- The turning work-table of a tilting rotary table.
- Datum: the housing's ring seat, 171 to 198 mm across, with an oil groove at 92 mm radius. Heights run up from it.
- Journal bore in the housing: 68 mm, from -13 to -83 mm.
- Worm wheel beneath: 96 mm bore, top face at 0, four M8 screws on a 116 mm circle.
- Retaining plate under the journal: four M6 screws on a 55 mm circle; four jack screws between them press on the journal's end.
- Hardened socket sleeve from above: 38.02 mm across, 90 mm long, with a head 41.7 mm across and 12 mm deep.
- Clamps: 12 mm T-slots to ISO 299. Work up to 180 mm across.
- 125 kg level, 60 kg upright; 60 N m of cutting torque.
- Face no higher than 50 mm. Coolant, chips.
- 600 a year.

Grey iron is stiff, damps well and slides on an iron seat. The piece is cast, turned, milled, engraved and ground.

It is 200 mm across, which gives 180 mm work a margin and covers the seat against chips. The plate is 30 mm thick: the T-slots take 20 mm, with 12 mm lips over the heads, and 10 mm stays beneath. Four slots run out at the rim, so a cutter enters from outside. The M8 threads sit at 45° between them.

The journal is 67.96 mm across and ends 82.5 mm below the seat, just inside the bore, so the plate under it can be set for lift. Above it a register 96.04 mm across and 6 mm long centres the worm wheel tightly.

One oiler in the rim feeds a cross gallery with two drips, to the seat's groove and to the journal. The rim has 360 degree lines, and two shallow rings on the face help centring.

The part in build123d (millimetres):

```python
"""Platter. The housing's ring seat, the brief's datum, is at z = 30 (SEAT_Z) here: take 30 off z for the brief's heights."""

from math import cos, radians, sin, tan
from build123d import *

PLAY = 0.04
EDGE = 0.5
PITCH = {4: 0.7, 5: 0.8, 6: 1, 8: 1.25, 10: 1.5, 12: 1.75, 16: 2}  # ISO coarse threads
CORE = {4: 3.3, 5: 4.2, 6: 5, 8: 6.8, 10: 8.5, 12: 10.2, 16: 14}
LINE_W, LINE_ANGLE, TICK_SHORT, TICK_LONG = 0.15, 60, 3, 4.5  # engraved ticks
OILER_D = 6
OILWAY_D = 3
SEAT_Z = 30
BOSS_END = -53
OIL_RING_R = 92
PLATTER_D, FACE_Z, RINGS, RING_DEPTH = 200, 60, (102, 152), 0.8
SLOTS, SLOT_W, SLOT_HEAD, SLOT_HEAD_H, SLOT_DEPTH, SLOT_END, SLOT_EDGE = 4, 12, 19, 8, 20, 47, 1  # ISO 299 T-slot 12
JOURNAL_D, REGISTER_D, REGISTER_L, REGISTER_PRESS = 68, 96, 6, 0.04  # the worm wheel's screws draw it onto a tight register
GALLERY_D, GALLERY_MOUTH, GALLERY_Z, GALLERY_ANGLE, DRIP_R = 5, 7, 45, 120, 37
TAPER_HEAD = 42
TAPER_OD = 38
TAPER_HEAD_L = 12
RETAINER_PCD = 55
WHEEL_PCD = 116
WHEEL_TAP = 20
DOWN = (Align.CENTER, Align.CENTER, Align.MAX)
LINE_DEPTH = LINE_W / 2 / tan(radians(LINE_ANGLE / 2))


def polar(r, angle, about=(0, 0)):
    return about[0] + r * cos(radians(angle)), about[1] + r * sin(radians(angle))


def ring_of(circle, count, start=0):
    return [polar(circle / 2, start + k * 360 / count) for k in range(count)]


def facing(origin, z_dir, x_dir):
    return Location(Plane(origin, x_dir=x_dir, z_dir=z_dir))


def right(x):
    return facing((x, 0, 0), (1, 0, 0), (0, 1, 0))


PLATTER_OILER = Rot(0, 0, GALLERY_ANGLE) * right(PLATTER_D / 2 - 1) * Pos(0, GALLERY_Z)


def hole(d, depth, above=0):
    """A plain hole down from each current location."""
    with Locations((0, 0, above)):
        Cylinder(d / 2, depth + above, align=DOWN, mode=Mode.SUBTRACT)


def tapped(d, depth):
    """A blind ISO thread, drilled three pitches deeper."""
    hole(d, depth)
    hole(CORE[d], depth + 3 * PITCH[d])


def stepped(start, *steps, bore=False):
    """The outline (r, z) of steps (diameter, end[, chamfer]), with every standing edge broken."""
    way, points = -1 if bore else 1, []
    for k, (d, end, *own) in enumerate(steps):
        r, c = d / 2, own[0] if own else EDGE
        first = c and (k == 0 or way * (d - steps[k - 1][0]) > 2 * c)
        last = c and (k == len(steps) - 1 or way * (d - steps[k + 1][0]) > 2 * c)
        points += [(r - way * c, start), (r, start + c)] if first else [(r, start)]
        points += [(r, end - c), (r - way * c, end)] if last else [(r, end)]
        start = end
    return points


def section(outside, inside=None):
    """The half section between two outlines (r, z), ready to revolve."""
    inside = inside or [(0, outside[0][1]), (0, outside[-1][1])]
    return Face(Wire.make_polygon([(r, 0, z) for r, z in outside + inside[::-1]]))


def rim_ticks(d, z, way, marks):
    """Vee lines that run from the edge at z along a rim; marks are (angle, length)."""
    vee = Face(Wire.make_polygon([(d / 2 - LINE_DEPTH, 0, z), (d / 2 + LINE_DEPTH, -LINE_W, z), (d / 2 + LINE_DEPTH, LINE_W, z)]))
    add(Compound([Rot(0, 0, a) * Solid.extrude(vee, (0, 0, way * length)) for a, length in marks]), mode=Mode.SUBTRACT)


JOURNAL_END = BOSS_END + 0.5  # the jack screws bridge the gap to the retaining plate, and set the platter's lift
PLATTER = stepped(JOURNAL_END, (JOURNAL_D - PLAY, SEAT_Z - REGISTER_L), (REGISTER_D + REGISTER_PRESS, SEAT_Z), (PLATTER_D, SEAT_Z + 10, 0.2), (PLATTER_D, FACE_Z, 1.5))
PLATTER_BORE = stepped(JOURNAL_END, (TAPER_OD, FACE_Z - TAPER_HEAD_L), (TAPER_HEAD, FACE_Z), bore=True)
PLATTER_MARKS = [(k, TICK_SHORT if k % 5 else TICK_LONG) for k in range(360)]
DRIPS = [Location((*polar(r, GALLERY_ANGLE), z), (180, 0, 0)) for r, z in ((OIL_RING_R, SEAT_Z), (DRIP_R, SEAT_Z - REGISTER_L))]
GALLERY_L = PLATTER_D / 2 + 1 - DRIP_R
WHEEL_SCREWS = ring_of(WHEEL_PCD, 4, 45)
RETAINER_SCREWS = ring_of(RETAINER_PCD, 4)

with BuildPart() as platter:
    revolve(section(PLATTER, PLATTER_BORE))
    for d in RINGS:  # centring rings
        revolve(section([(d / 2, FACE_Z - RING_DEPTH), (d / 2 + RING_DEPTH, FACE_Z)], [(d / 2 - RING_DEPTH, FACE_Z)]), mode=Mode.SUBTRACT)
    for width, height in (SLOT_W, SLOT_DEPTH), (SLOT_HEAD, SLOT_HEAD_H):
        with BuildSketch(Plane.XY.offset(FACE_Z - SLOT_DEPTH)):
            with PolarLocations(PLATTER_D / 2, SLOTS):
                SlotCenterToCenter(PLATTER_D - 2 * SLOT_END, width)
        extrude(amount=height, mode=Mode.SUBTRACT)
    with BuildSketch(Plane.XY.offset(FACE_Z - SLOT_EDGE)):  # the slots' chamfers
        with PolarLocations(PLATTER_D / 2, SLOTS):
            SlotCenterToCenter(PLATTER_D - 2 * SLOT_END, SLOT_W)
    extrude(amount=SLOT_EDGE, taper=-45, mode=Mode.SUBTRACT)
    with Locations(PLATTER_OILER):  # one oiler feeds the seat, the journal and the retaining plate under it
        hole(OILER_D, GALLERY_MOUTH, above=2)
        hole(GALLERY_D, GALLERY_L)
    for drip in DRIPS:
        with Locations(drip):
            hole(OILWAY_D, GALLERY_Z - drip.position.Z)
    with Locations(*[Location((*p, SEAT_Z), (180, 0, 0)) for p in WHEEL_SCREWS]):
        tapped(8, WHEEL_TAP)
    with Locations(*[Location((*p, JOURNAL_END), (180, 0, 0)) for p in RETAINER_SCREWS]):
        tapped(6, 14)
    rim_ticks(PLATTER_D, SEAT_Z, 1, PLATTER_MARKS)

result = platter.part
```
